The drive wheel of a driverless vehicle hangs on an arm that swings about 3.5 degrees each way. This part is the arm's pivot.

Datum: the outer face of the inboard lug, on the pivot axis.

- Two fixed lugs, each 15 thick, have their inside faces 143.6 apart. Their bores are reamed to 20.
- The arm turns on two dry PTFE-lined bushes of 20 bore and about 20 long. Each bush's middle is 12 from its lug's inside face.
- The outboard bush carries up to 6.8 kN.
- A standard axle holder, 20 x 5, is screwed flat on the datum face. Its near edge passes 6 from the axis. It must stop the pivot from both turning and creeping out.
- No lubrication; dust is present.
- The pivot must draw out for service.
- 60 a year.

The bushes run dry, so the pin needs a hard, smooth surface and a controlled clearance. I turn it from C45, induction harden it, grind it to 19.96 and black it. That leaves about 0.04 in a 20 bore.

Bending is worst between a bush and its lug: 6,800 N x 19.3 mm / 781 mm³ = 168 MPa. Bush pressure is 6,800 / (20 x 20) = 17 MPa. A plain solid pin is enough.

The lugs' outer faces are 173.6 apart. The pin passes the outboard one by 3 and the inboard one by 12, which makes it 188.6 long. The 12 mm end holds a slot 5.4 wide, cut to a flat 6 from the axis. The 5 mm holder lies in it with 0.4 of play. The flat stops rotation and the slot's walls stop creep, so no head or split pin is needed. Both ends have a 1 mm chamfer for entry.

The part in build123d (millimetres):

```python
"""Pivot pin. 0 is the inboard lug's outer face."""

from build123d import *

BOSS_L = 140
BUSH_BORE = 20
BUSH_FLANGE = 1.5
LUG_T = 15
LUG_GAP = BOSS_L + 2 * BUSH_FLANGE + 0.6
PIN_D, PIN_GRIP = BUSH_BORE - 0.04, LUG_GAP + 2 * LUG_T  # f7
HOLDER_W = 20
HOLDER_T = 5
HOLDER_AT = 16
PIN_SLOT_W = HOLDER_T + 0.4
PIN_FLAT = HOLDER_AT - HOLDER_W / 2


def chamfered(points):
    """An outline in which each point that has a third number is broken by a chamfer of that size."""
    out = []
    for before, (a, b, *size), after in zip(points[-1:] + points, points, points[1:] + points):
        ways = [(Vector(*p[:2]) - Vector(a, b)).normalized() for p in (before, after)]
        out += [(a + w.X * size[0], b + w.Y * size[0]) for w in ways] if size else [(a, b)]
    return out


def turned(*points, axis=Axis.Z, mode=Mode.ADD):
    """Revolves a section of (radius, place along the axis)."""
    with BuildSketch(Plane.XZ if axis == Axis.Z else Plane.XY) as section:
        Polygon(*chamfered(list(points)), align=None)
    revolve(section.sketch, axis, mode=mode)


PIN_PROFILE = [(0, -12), (PIN_D / 2, -12, 1), (PIN_D / 2, PIN_GRIP + 3, 1), (0, PIN_GRIP + 3)]

with BuildPart() as pin:
    turned(*PIN_PROFILE)
    with Locations((0, PIN_FLAT, -HOLDER_T / 2)):
        Box(PIN_D, PIN_D, PIN_SLOT_W, align=(Align.CENTER, Align.MIN, Align.CENTER), mode=Mode.SUBTRACT)

result = pin.part
```
